An oven door should stay where it is left half open. In each door upright a steel link slides past a fixed 7.8 mm pin, and a shoe on each side of the link makes the friction. The same shoes carry the hinge spring.

- Link: 2.5 mm thick, 13.4 wide, with an 8 mm slot around the pin.
- Upright: a channel 23 mm wide inside, with the link in its middle. The channel's rear web is 11 mm from the pin's centre, and the bends beside it have an inside radius of 1.5 mm.
- A disc spring, 16 mm across and 0.9 high when free, stands between shoe and channel wall. Pressed by 0.35 mm it gives the 150 N wanted.
- Hinge spring: 21 mm outside, 14 inside, around the link. It stands on the two shoes, 8 mm above the pin's centre, with 385 to 530 N in all.
- The shoe must not turn on the pin.
- Dry running; allow for 180 °C.
- Four per oven, 400,000 a year.

Dry friction, 180 °C and a steady spring load rule out most plastics. PPS-GF40 stands all three and moulds to size, so nothing is machined or adjusted.

The length follows from the stack: half the channel less half the link is 10.25 mm, and the pressed disc spring takes 0.55, which leaves 9.7. Beside the link's slot at least 5.4 x 16 mm of face rubs, so 150 N gives about 1.7 MPa.

The block is 21.4 x 16 mm. It lies lengthwise towards the channel's web and ends 0.3 mm short of it, and that keeps it from turning. Its upper edge is the spring's seat. The channel's bend comes closer than the web: a square back edge would clear it by only 0.05 mm, less than the shoe's 0.1 mm play on the pin. So both 16 mm back edges have a 0.5 mm chamfer, which brings this gap to 0.3 mm too.

The back is cored 7.2 mm deep, leaving 2.5 mm behind the rubbing face and 2 mm walls, so most of the moulding cools evenly; only right above and below the bore does it stay about 4 mm thick. The boss round the 8 mm bore runs into the upper wall and props it under the hinge spring.

CAD program (CadQuery, mm):

```python
"""Brake shoe. The origin lies on the pin's axis, in the rubbing face; Z runs along the pin to the channel's wall, and Y is up."""

import math

import cadquery as cq

UPRIGHT_W = 26
UPRIGHT_T = 1.5
RIVET_HOLE = 8
LINK_T = 2.5
SHOE_W, SHOE_H, DISC_H, DISC_PRESS = 21.4, 16, 0.9, 0.35  # each disc spring presses its shoe on the link with 150 N
SHOE_L = (UPRIGHT_W - LINK_T) / 2 - UPRIGHT_T - DISC_H + DISC_PRESS
DRAFT = 0.6
POCKET_FLOOR = 2.5
BACK_CHAMFER = 0.5  # keeps the back edges off the bends beside the channel's web


def shoe_bore():
    return (
        cq.Workplane("XZ")
        .polyline([(0, 0), (RIVET_HOLE / 2 + 0.1, 0), (RIVET_HOLE / 2, SHOE_L), (0, SHOE_L)])
        .close()
        .revolve(360, (0, 0, 0), (0, 1, 0))
    )


def shoe_pockets():
    # the pockets are sized at the mouth and narrow by the draft towards the floor
    inset = (SHOE_L - POCKET_FLOOR) * math.tan(math.radians(DRAFT))
    floor = (
        cq.Sketch()
        .rect(SHOE_W - 4 - 2 * inset, SHOE_H - 4 - 2 * inset)
        .circle(RIVET_HOLE / 2 + 2.2 + inset, mode="s")
        .clean()
        .vertices()
        .fillet(0.6 - inset)
        .reset()
    )
    return (
        cq.Workplane("XY", origin=(0, 0, POCKET_FLOOR))
        .placeSketch(floor)
        .extrude(SHOE_L - POCKET_FLOOR, taper=-DRAFT)
    )


def back_wedges():
    # what the chamfers take off both 16 mm back edges, which the draft has drawn in
    edge = SHOE_W / 2 - SHOE_L * math.tan(math.radians(DRAFT))
    c = BACK_CHAMFER
    wedge = (
        cq.Workplane("XZ")
        .polyline([(edge - 2 * c, SHOE_L + c), (edge + c, SHOE_L + c), (edge + c, SHOE_L - 2 * c)])
        .close()
        .extrude(SHOE_H, both=True)
    )
    return wedge.union(wedge.mirror("YZ"))


outline = cq.Sketch().rect(SHOE_W, SHOE_H).vertices().fillet(1).reset()

shoe = (
    cq.Workplane("XY")
    .placeSketch(outline)
    .extrude(SHOE_L, taper=DRAFT)
    .cut(back_wedges())
    .cut(shoe_pockets())
    .cut(shoe_bore())
)

result = shoe
```
